A free-standing machine base of 120 mm square steel tube, 4 mm wall and 8 mm corner radius, rests on five levelling feet. Design the piece that joins each foot to the tube.

- Foot: M20 stud. Its axis lies 10 mm outward from the tube's centreline, where the tube has a 23 mm hole for the stud.
- Each foot stands at a mitred corner of the frame, 80 mm in from the outer face of the adjoining tube. The mitre's butt weld crosses the underside 21 mm from the stud's axis.
- The tube's underside is 110 mm above the floor. The foot's spanner flats end 46 mm up, and an 18 mm high lock nut must tighten against the piece from below. Leave at least 20 mm of free stud for levelling.
- Load: up to 4.7 kN downward, the whole machine rocking onto one foot.
- The piece must not stick out beyond the tube's side.
- Wet-mopped workshop floor.
- 1,000 a year.

The tube's 4 mm wall holds fewer than two turns of an M20 thread, so the thread needs its own block. I use 20 mm S235 plate, which gives one thread diameter of engagement and welds to the tube without trouble. Spanner flats and lock nut leave 46 mm below the tube, of which 26 mm remain for levelling.

The pad is 90 mm square. It spreads 4.7 kN to about 0.6 MPa on the thin wall. With the stud 10 mm off centre its outer edge lies 55 mm from the tube's centreline, still 5 mm inside the tube's side. There the tube's corner radius has already risen by 0.6 mm, a gap that the weld fills. The mitre's weld runs under one corner of the pad, so it is ground flush before the pad goes on.

The outline is laser-cut with 5 mm corner radii. The central hole is drilled in a jig and tapped right through, because the stud passes on into the tube. Powder coat follows after welding.

The model, in build123d:

```python
"""Foot pad. The origin is on the stud's axis, at the tube's underside; the pad hangs below it."""

from build123d import *

RIGHT = (1, 0, 0)
BACK = (0, 1, 0)
UP = (0, 0, 1)
ORIGIN = (0, 0, 0)


def both(half, about=0):
    return about - half, about + half


def corners(u, v, r=0):
    """A rectangle, each corner with its radius."""
    return [(u[0], v[0], r), (u[1], v[0], r), (u[1], v[1], r), (u[0], v[1], r)]


FOOT_THREAD = 20
PAD = 90
PAD_T = 20


def posts(points, way, d, length, mode=Mode.ADD):
    with Locations(*(Plane(point, z_dir=way) for point in points)):
        Cylinder(d / 2, length, align=(Align.CENTER, Align.CENTER, Align.MIN), mode=mode)


def holes(points, way, d, depth):
    posts(points, -Vector(way), d, depth, Mode.SUBTRACT)


def outline(plane, points):
    """A polygon; a third number rounds that corner."""
    with BuildSketch(plane) as drawn:
        Polygon(*(point[:2] for point in points), align=None)
        for u, v, r in (point for point in points if len(point) > 2 and point[2]):
            fillet(drawn.vertices().sort_by_distance((u, v, 0))[0], r)
    return drawn.sketch


def prism(axis, points, span, mode=Mode.ADD):
    """An outline in the two other axes, extruded over span along axis."""
    plane, way = {"x": (Plane.YZ.offset(span[0]), RIGHT), "y": (Plane.XZ.offset(-span[0]), BACK), "z": (Plane.XY.offset(span[0]), UP)}[axis]
    extrude(outline(plane, points), span[1] - span[0], dir=way, mode=mode)


with BuildPart() as part:
    prism("z", corners(both(PAD / 2), both(PAD / 2), 5), (-PAD_T, 0))
    holes([ORIGIN], UP, FOOT_THREAD, PAD_T)

result = part.part
```
